A toothed pulley sits on a motor shaft in a robot's pedestal. It has a fixed rim at its lower end only. We need a loose part for the upper end that keeps the belt on and also holds the pulley on the shaft.

The pulley's end face is 43.4 mm across the teeth and has a 19 mm bore, chamfered to 20 mm. The shaft ends 1 mm below that face and has an M6 thread in its middle. A button-head screw, 10.5 mm across the head, clamps with up to 9 kN. The back of the belt runs at 46.8 mm diameter. There is 10 mm of free height above the pulley's middle but only 5 mm beyond a radius of 10 mm, and the next belt wheel leaves 30 mm of radius. It runs dry at up to 4,500 rpm. One per robot, 500 a year.

It is a disc with one hole, but the screw tries to dish it into the pulley's bore. The head presses at about 4.2 mm radius, and the pulley supports the disc from 10 mm outward. Across a diameter that bends it with 9,000 / π × 5.8 = 16,600 N mm. With 3 mm of thickness the section there is (50 - 6.2) × 3² / 6 = 66 mm³, so the stress is about 250 MPa. Soft deep-drawing sheet could yield, and 2 mm of any common structural steel would, at some 570 MPa. I choose 3 mm S355.

The diameter is 50 mm, which stands 1.6 mm above the belt's back all round. The 6.2 mm hole keeps the disc close to centre on the screw. Laser cutting gives the whole shape; tumbling takes off the burr that would fray the belt, and zinc keeps off rust.

The model, in CadQuery:

```python
"""J1 pulley flange."""

import cadquery as cq

end_screw = 6
rim = 50  # flange: diameter
J1_DISC = 3

result = (
    cq.Workplane("XY")
    .circle(rim / 2)
    .circle((end_screw + 0.2) / 2)
    .extrude(J1_DISC)
)
```
